- Holds a bubble vial across the view of an archery scope, and lets the archer trim it by at least 1° each way about the scope's axis.
- Datum: that axis, and the vial's mid-plane square to it.
- Vial: Ø7 × 38 mm, 13.8 below the axis; the view is 35 mm across.
- Support: a fixed tab below, outer radius 24, 14 mm wide. A #4-40 screw (2.84 mm) passes through it on the centreline, with a washer 5.3 × 0.4 mm.
- Room: 4.8 mm in front of the mid-plane and 4.9 behind. The housing closes in 9.7 below the axis, and has a tongue 19.5 wide reaching to radius 22.
- Load: 50 N upward on one end, 17.6 from the centre.
- Outdoors, with the shock of shots; 1,500 a year.

To trim about the scope's axis, the holder needs a seat curved about that axis. One outline gives seat and arms together, so I mill it from 9 mm thick 6061 and anodise it.

The vial is glued in a 7.1 mm bore drilled through both arms in one pass, which keeps it square. The arms stand 17.6 mm out, just outside the view. The bore breaks through their tops, but the gap is 5 mm, so the 7 mm vial can't lift out.

The screw's slot is 4.2 mm long; its ends stop the trim at 1.5° each way. A flat pocket, 0.4 mm deep, gives the washer a flat seat on an otherwise round underside.

The seat is 2.2 mm thick. The load bends it over the tab's edge, 7 mm out: 50 × 10.6 = 530 N·mm on a section about 8 mm wide after the front bevel, or about 80 MPa.

The model, in FreeCAD:

```python
"""Level holder."""

import FreeCAD as App
import Part
from FreeCAD import Vector
from math import acos, atan2, cos, hypot, radians, sin, sqrt, tan

SCREW_D = 2.84
LOBE_R = 24
VIAL_Z = -13.8
TRIM = 1.5
LEDGE_Z = -17.4
HOLDER_W, HOLDER_T, HOLDER_R, HOLDER_CORNER = 38, 9, 26.2, 1
VIAL_SEAT = 7.1
ARM_X, ARM_TOP, ARM_R = 17.6, -11.3, 21.8
HUMP_X, HUMP_R, HUMP_BLEND = 16.3, 8.5, 2.5
SCALLOP_X, SCALLOP_Z, SCALLOP_R = 16.7, -27.1, 7
BEVEL_Z, BEVEL_R, BEVEL_ANGLE = -23.9, 65, 30
TRIM_RUN = 2 * HOLDER_R * sin(radians(TRIM))
SLOT_L, SLOT_W = SCREW_D + TRIM_RUN, 2.95  # its ends stop the trim
WASHER_T = 0.4
WASHER_SEAT = 5.5


def meet(r, centre, radius):
    """Where a circle about the axis crosses another one, on that one's clockwise side."""
    d = hypot(*centre)
    turn = acos((r * r + d * d - radius * radius) / (2 * r * d))
    angle = atan2(centre[1], centre[0]) - turn
    return (r * cos(angle), r * sin(angle))


def front(x, z):
    """A point on the holder's front plane."""
    return Vector(x, -HOLDER_T / 2, z)


def arc(start, end, centre, radius):
    """The shorter arc about a centre, on the front plane."""
    dx = start[0] + end[0] - 2 * centre[0]
    dz = start[1] + end[1] - 2 * centre[1]
    k = radius / hypot(dx, dz)
    middle = front(centre[0] + k * dx, centre[1] + k * dz)
    return Part.Arc(front(*start), middle, front(*end)).toShape()


def holder_blank(blend=HUMP_BLEND):
    """The cradle: a seat under the fixed tab, two ledges and two arms."""
    scallop, hump = (SCALLOP_X, SCALLOP_Z), (HUMP_X, LEDGE_Z - HUMP_R)
    side = HOLDER_W / 2
    foot = (side, SCALLOP_Z + sqrt(SCALLOP_R**2 - (side - SCALLOP_X) ** 2))
    heel, seat = meet(HOLDER_R, scallop, SCALLOP_R), meet(LOBE_R, hump, HUMP_R)
    ledge = (HUMP_X, LEDGE_Z)
    arm_low = (ARM_X, -sqrt(ARM_R**2 - ARM_X**2))
    arm_high = (sqrt(ARM_R**2 - ARM_TOP**2), ARM_TOP)

    half = [
        arc(seat, ledge, hump, HUMP_R),
        Part.LineSegment(front(*ledge), front(ARM_X, LEDGE_Z)).toShape(),
        Part.LineSegment(front(ARM_X, LEDGE_Z), front(*arm_low)).toShape(),
        arc(arm_low, arm_high, (0, 0), ARM_R),
        Part.LineSegment(front(*arm_high), front(side, ARM_TOP)).toShape(),
        Part.LineSegment(front(side, ARM_TOP), front(*foot)).toShape(),
        arc(foot, heel, scallop, SCALLOP_R),
    ]
    bottom = arc(heel, (-heel[0], heel[1]), (0, 0), HOLDER_R)
    other_half = [e.mirror(Vector(0, 0, 0), Vector(1, 0, 0)) for e in reversed(half)]
    top = arc((-seat[0], seat[1]), seat, (0, 0), LOBE_R)

    outline = Part.Wire(half + [bottom] + other_half + [top])
    blank = Part.Face(outline).extrude(Vector(0, HOLDER_T, 0))
    for (x, z), radius in ((foot, HOLDER_CORNER), (heel, HOLDER_CORNER), (seat, blend)):
        corners = [
            e
            for e in blank.Edges
            if hypot(abs(e.CenterOfMass.x) - x, e.CenterOfMass.z - z) < 0.01
        ]
        blank = blank.makeFillet(radius, corners)
    return blank


def slot(length, width, z):
    """A round-ended cutter along X, from z down past the holder."""
    x, r = (length - width) / 2, width / 2
    outline = Part.Wire([
        Part.LineSegment(Vector(-x, -r, z), Vector(x, -r, z)).toShape(),
        Part.Arc(Vector(x, -r, z), Vector(x + r, 0, z), Vector(x, r, z)).toShape(),
        Part.LineSegment(Vector(x, r, z), Vector(-x, r, z)).toShape(),
        Part.Arc(Vector(-x, r, z), Vector(-x - r, 0, z), Vector(-x, -r, z)).toShape(),
    ])
    return Part.Face(outline).extrude(Vector(0, 0, -2 * HOLDER_R))


# The bevel's profile is drawn above its axis, which keeps the seam off the holder
bevel_axis = BEVEL_Z + BEVEL_R
bevel_top = bevel_axis + BEVEL_R
bevel_profile = Part.makePolygon([
    Vector(0, -HOLDER_T / 2, bevel_top),
    Vector(0, -HOLDER_T / 2, bevel_top + HOLDER_T),
    Vector(0, -HOLDER_T / 2 + HOLDER_T * tan(radians(BEVEL_ANGLE)), bevel_top + HOLDER_T),
    Vector(0, -HOLDER_T / 2, bevel_top),
])
bevel = Part.Face(bevel_profile).revolve(Vector(0, 0, bevel_axis), Vector(0, 1, 0), 360)
holder = holder_blank().cut(bevel)

# The vial's bore, the cap screw's slot and the washer's seat
vial_bore = Part.makeCylinder(
    VIAL_SEAT / 2, 2 * HOLDER_W, Vector(-HOLDER_W, 0, VIAL_Z), Vector(1, 0, 0)
)
screw_slot = slot(SLOT_L, SLOT_W, 0)
washer_seat = slot(TRIM_RUN + WASHER_SEAT, WASHER_SEAT, -HOLDER_R + WASHER_T)
holder = holder.cut(vial_bore).cut(screw_slot).cut(washer_seat)

result = holder.removeSplitter()
Part.show(result)
```
